A steel guard closes the front of an orchard vehicle's chassis and comes off forwards for service. Two of these pieces give the fitter something to hold it by.

- The guard is a flat upright sheet, 3 mm thick. The piece lies on its front face.
- One M6 screw holds it, 16 mm below the guard's top edge.
- A gloved finger and thumb need at least 25 x 25 mm above that edge.
- Pull: 100 N forwards at the top.
- Room: 50 mm above the screw and 20 mm to each side of it.
- No sharp corners, as hands and wet branches brush past.
- It stands in mud and rain.
- 120 a year.

A flat tab is enough, because the guard's own face backs its lower part. It is laser-cut from 4 mm S235, tumbled to take off the edges, and zinc plated.

The head is 30 mm wide and ends 46 mm above the screw, so 30 mm stand free above the guard's edge. The pull draws the tab away from the guard's face, so that edge gives no support and the tab bends most at the screw, with 100 × 46 = 4,600 N mm. The hole leaves 22 − 6.6 = 15.4 mm of width there. The section modulus is 15.4 × 4² / 6 = 41 mm³, which gives 112 MPa, under half of the 235 MPa at which S235 yields.

The foot is only 22 mm wide and rounded by 8 mm below, and the head's corners by 4 mm. The hole is 6.6 mm, a normal clearance for M6.

The model, in CadQuery:

```python
"""Guard tab."""

import cadquery as cq

CLEAR = {3: 3.2, 4: 4.5, 5: 5.5, 6: 6.6, 8: 9, 10: 11, 12: 13.5, 14: 15}  # clearance holes
TAB_T = 4

tab = (
    cq.Workplane("XY")
    .polyline([(-11, -16), (11, -16), (11, 8), (15, 16), (15, 46), (-15, 46), (-15, 16), (-11, 8)])
    .close()
    .extrude(TAB_T)
    .edges("|Z").edges("<Y").fillet(8)
    .edges("|Z").edges(">Y").fillet(4)
    .faces(">Z").workplane(origin=(0, 0, 0))
    .hole(CLEAR[6])
)

result = tab
```
